Close the back of a revolving lathe centre's head, hold its rear bearing and keep coolant out. Datum: the head's back face; plus is into the head, minus towards the quill, in mm.

- Head: M56 × 1.5 thread from +3 to +9, Ø53 bore from +12 to +17.5.
- A 0.5 shim, Ø56.5 × 64, lies on the datum's minus side.
- Taper roller outer ring, Ø47, from 0 to +11.5, smallest bore Ø37.5. It pushes towards the quill with up to 2 kN and across with 5.5 kN. It must turn with this piece and come out with a puller.
- Fixed shaft: Ø24.95 land from −9.5 to −1 for a 25 × 35 × 7 lip seal.
- Fixed washer, Ø46.8, from +18; quill mouth at −15.5.

Tightening torque is about 60 N m, by hand spanner. 3,000 a year, up to 2,500 rpm.

The bearing seat must run true with the head, so a Ø52.98 pilot does the centring and the thread only pulls. I turn pilot, thread, flange face and both seats in one chucking. C45 is strong enough unhardened, since nothing rolls or rubs on it, and blackening slows rust.

The Ø65 × 10 flange draws down on the shim and houses the seal. The ring is pressed into Ø46.98, leaving about 2.7 mm of wall under the pilot at the lead-in, and backs on a shoulder. Behind it a Ø41 bore, 1.5 deep, exposes the ring's edge for a puller.

The seal sits in a Ø35 pocket and goes in through the bearing seat. A Ø26 hole leaves about 0.5 mm a side round the shaft against chips.

The pilot ends at +17.5, half a millimetre before the fixed washer. The back face stays 5 mm off the quill. Two Ø5 holes, 52 apart, take a pin spanner.

CAD program (FreeCAD, mm):

```python
"""Cap. Z = 0 is its own back face, at -10.5 from the head's back face; plus z is into the head."""

import math

import FreeCAD as App
import Part
from FreeCAD import Vector

REAR_BORE = 25
REAR_OD = 47
REAR_OUTER_W = 11.5
SEAL_OD = 35
PRESS = 0.02  # interference of the N7 seat: the outer ring turns under the load, so it is tight
PILOT_PLAY = 0.02  # H6/h7, the cap in the head
LEAD_L, LEAD_DEPTH = 1.1, 0.3  # 15 degrees into each press seat
CHAMFER = 0.5
EDGE_BREAK = 0.3
THREAD_D = 56
PILOT_SEAT_D = 53
SHIM = 0.5  # 0.35 to 0.75, ground 0.01 thinner than the gap at which the end play is gone, for about 600 N of preload
CAP_D, FLANGE_T, CAP_R = 65, 10, 2.5
THREAD_END, CAP_L, THREAD_CHAMFER = FLANGE_T + 10.5, FLANGE_T + 18, 1
PILOT_D = PILOT_SEAT_D - PILOT_PLAY
REAR_SEAT_D, REAR_SEAT_Z = REAR_OD - PRESS, FLANGE_T + SHIM
SHOULDER_BORE = 41  # clears the cage, and lets a puller behind the outer ring
CAP_BORE, SEAL_Z, SEAL_SEAT_L = REAR_BORE + 1, 1.5, 7.5
REAR_LEAD_Z, SEAL_MOUTH_Z = REAR_SEAT_Z + REAR_OUTER_W, SEAL_Z + SEAL_SEAT_L
PIN_D, PIN_DEPTH, PIN_CIRCLE, PINS = 5, 5, 52, 2  # for a face pin spanner

# Half section in the XZ plane, as (radius, height): up the outside, then down the bore
outside = [
    (CAP_D / 2, CAP_R),
    (CAP_D / 2, FLANGE_T - EDGE_BREAK),
    (CAP_D / 2 - EDGE_BREAK, FLANGE_T),
    (THREAD_D / 2, FLANGE_T),
    (THREAD_D / 2, THREAD_END - THREAD_CHAMFER),
    (THREAD_D / 2 - THREAD_CHAMFER, THREAD_END),
    (PILOT_D / 2, THREAD_END),
    (PILOT_D / 2, CAP_L - CHAMFER),
    (PILOT_D / 2 - CHAMFER, CAP_L),
]
# Seats for the rear outer ring and the seal, each with its lead-in
inside = [
    (REAR_SEAT_D / 2 + LEAD_DEPTH, CAP_L),
    (REAR_SEAT_D / 2 + LEAD_DEPTH, REAR_LEAD_Z + LEAD_L),
    (REAR_SEAT_D / 2, REAR_LEAD_Z),
    (REAR_SEAT_D / 2, REAR_SEAT_Z),
    (SHOULDER_BORE / 2, REAR_SEAT_Z),
    (SHOULDER_BORE / 2, SEAL_MOUTH_Z),
    (SEAL_OD / 2 + LEAD_DEPTH, SEAL_MOUTH_Z),
    (SEAL_OD / 2, SEAL_MOUTH_Z - LEAD_L),
    (SEAL_OD / 2, SEAL_Z),
    (CAP_BORE / 2, SEAL_Z),
    (CAP_BORE / 2, CHAMFER),
    (CAP_BORE / 2 + CHAMFER, 0),
    (CAP_D / 2 - CAP_R, 0),
]
points = [Vector(r, 0, z) for r, z in outside + inside]
corner = Vector(CAP_D / 2 - CAP_R + CAP_R * math.sqrt(0.5), 0, CAP_R - CAP_R * math.sqrt(0.5))
rounding = Part.Arc(points[-1], corner, points[0]).toShape()
profile = Part.Wire([rounding] + Part.makePolygon(points).Edges)
cap = Part.Face(profile).revolve(Vector(0, 0, 0), Vector(0, 0, 1), 360)

for i in range(PINS):
    angle = 2 * math.pi * i / PINS
    position = Vector(PIN_CIRCLE / 2 * math.cos(angle), PIN_CIRCLE / 2 * math.sin(angle), 0)
    cap = cap.cut(Part.makeCylinder(PIN_D / 2, PIN_DEPTH, position))

result = cap
Part.show(result)
```
